The main gear of a casting reel drives a 14-tooth pinion at 4:1, module 0.5 with a profile shift of +0.3, whose axis is 17.5 mm away. It turns on a 7.96 mm shaft, driven only by friction: 22 mm washers, 1 mm thick, press on both sides with up to 500 N, and outside the outer one lies a 22 mm steel washer 1.5 mm thick. Measured outward from the gear's inner face, the hardened pinion's teeth run from -0.4 to 4.6 mm and slide 3.0 mm further out without leaving mesh. The cover leaves 16 mm of radius, the peak torque is 2.4 N m, the housing is greased but not watertight, and 30,000 are made a year.

A 4:1 ratio means 56 teeth, and a shift of -0.3 keeps the standard centre distance. The tip diameter is 28.7 mm, inside the cover.

The teeth are 4.4 mm wide. With the pinion fully out, 1.8 mm still overlaps, and nothing drives in that position. The washers need only a thin web, so I leave 2 mm and turn a 23 mm recess in the outer side. It takes the friction washer and nearly all of the steel one, which keeps the stack short, and leaves a rim 1.7 mm thick under the teeth.

Phosphor bronze runs well against a hardened pinion and resists water. The blank is turned, reamed to 8 mm and recessed from bar, then hobbed. At peak torque the tooth force is 2400 / 14 = 171 N. That loads the bronze flanks hard enough for a finite life, so it is a peak rating and needs a wear test.

The part in CadQuery (millimetres):

```python
"""Main gear."""

from math import acos, cos, degrees, pi, radians, sin, tan
import cadquery as cq


def polar(r, angle):
    return r * cos(radians(angle)), r * sin(radians(angle))


MODULE = 0.5
GEAR_TEETH = 56
SHIFT = 0.3
BACKLASH = 0.06
SHAFT_THREAD = (8, 0.75)
GEAR_FACE, GEAR_WEB, GEAR_RECESS_D = 4.4, 2, 23


def tip_d(teeth, shift=0):
    return MODULE * (teeth + 2 + 2 * shift)


def gear(teeth, backlash, shift=0):
    """Involute teeth of 20 degrees, the first on +x."""
    pressure, pitch, tip = radians(20), MODULE * teeth / 2, tip_d(teeth, shift) / 2
    # the root lies outside the base circle, so the flanks start at the root
    base, root = pitch * cos(pressure), tip - 2.25 * MODULE
    thick = MODULE * (pi / 2 + 2 * shift * tan(pressure)) - backlash
    flank = [
        (r, degrees(thick / 2 / pitch + tan(pressure) - pressure - tan(acos(base / r)) + acos(base / r)))
        for r in (root, (root + tip) / 2, tip)
    ]
    profile = cq.Workplane("XY").moveTo(*polar(root, -flank[0][1]))
    for k in range(teeth):
        a = 360 * k / teeth
        up = [polar(r, a - w) for r, w in flank]
        down = [polar(r, a + w) for r, w in flank[::-1]]
        if k > 0:
            profile = profile.lineTo(*up[0])
        profile = profile.threePointArc(up[1], up[2]).lineTo(*down[0]).threePointArc(down[1], down[2])
    return profile.close()


result = (
    gear(GEAR_TEETH, BACKLASH, -SHIFT)
    .extrude(GEAR_FACE)
    .faces(">Z")
    .workplane(origin=(0, 0, GEAR_FACE))
    .cboreHole(SHAFT_THREAD[0], GEAR_RECESS_D, GEAR_FACE - GEAR_WEB)
)
```
